Mechanics look at a mulcher's gearbox and shaft coupling through an opening in the head's sloping front panel. In use the opening must be shut against chips and thrown wood. We need the lid.

The panel is flat, 5 mm thick, and leans back 29 degrees from the vertical. Measured from the opening's centre, along the panel: the opening is 64 mm wide and 150 mm high. Four M6 threads lie 45 mm to each side, two of them 85 mm below the centre and two 45 mm above. Rows of air slots begin 68 mm to each side and must stay free. The panel ends 125 mm above.

The lid carries no load beyond knocks, comes off a few times a year and gets rained on. 60 a year.

A flat sheet is enough. The lid is 112 × 200 mm, 2 mm S235, laser-cut and zinc-plated, since paint would chip at the bolts each time it comes off.

It overlaps the opening by 24 mm at the sides and 25 mm above and below, so chips can't find a straight way in. At the sides it ends 12 mm before the air slots.

The lower corners have a 6 mm radius. The upper ones have 50 mm, which leaves no corner there for a branch to lift. The upper screws sit low enough for that: at 45 mm above the centre the plate still has its full width. The four holes are 6.6 mm.

Two millimetres flex a little between the screws, but the 5 mm panel behind supports the whole rim.

The model, in build123d:

```python
"""Inspection plate."""

import math
from build123d import *

SIDES = (-1, 1)  # right, left
CLEAR = {4: 4.5, 5: 5.5, 6: 6.6, 8: 9, 10: 11, 12: 13.5, 14: 15.5, 16: 17.5}  # ISO 273, medium
INSPECTION, INSPECTION_SIZE = (-92, 55), (112, 200, 2)


def both_halves(half):
    return [*half, *((-c[0], *c[1:]) for c in reversed(half))]


def edges_through(corners, closed=True):
    """Lines from corner to corner, with an arc at each corner that has a radius."""
    points, runs = [Vector(*c[:2]) for c in corners], []
    for k, (corner, point) in enumerate(zip(corners, points)):
        if len(corner) < 3:
            runs.append([point])
            continue
        back, on = (points[k - 1] - point).normalized(), (points[(k + 1) % len(points)] - point).normalized()
        half, radius = math.radians(back.get_angle(on)) / 2, corner[2]
        reach = radius / math.tan(half)
        runs.append([point + back * reach, point + (back + on).normalized() * (radius / math.sin(half) - radius), point + on * reach])
    edges = []
    for k, run in enumerate(runs):
        if len(run) == 3:
            edges.append(Edge.make_three_point_arc(*run))
        if (closed or k < len(runs) - 1) and (run[-1] - runs[(k + 1) % len(runs)][0]).length > 1e-6:
            edges.append(Edge.make_line(run[-1], runs[(k + 1) % len(runs)][0]))
    return edges


def face_of(edges):
    face = Face(Wire(edges))
    return face if face.normal_at().Z > 0 else -face


def outline(corners, mode=Mode.ADD):
    add(face_of(edges_through(corners)), mode=mode)


def holes(d, points):
    with Locations(*points):
        Circle(d / 2, mode=Mode.SUBTRACT)


def inspection_bolts():
    return [(INSPECTION[0] + s * (INSPECTION_SIZE[0] / 2 - 11), v - INSPECTION[1]) for s in SIDES for v in (-85, 45)]


wide, high, t = INSPECTION_SIZE
with BuildPart() as part:
    with BuildSketch():
        outline(both_halves([(wide / 2, -high / 2, 6), (wide / 2, high / 2, wide / 2 - 6)]))
        holes(CLEAR[6], [(y - INSPECTION[0], v + INSPECTION[1]) for y, v in inspection_bolts()])
    extrude(amount=t)

result = part.part
```
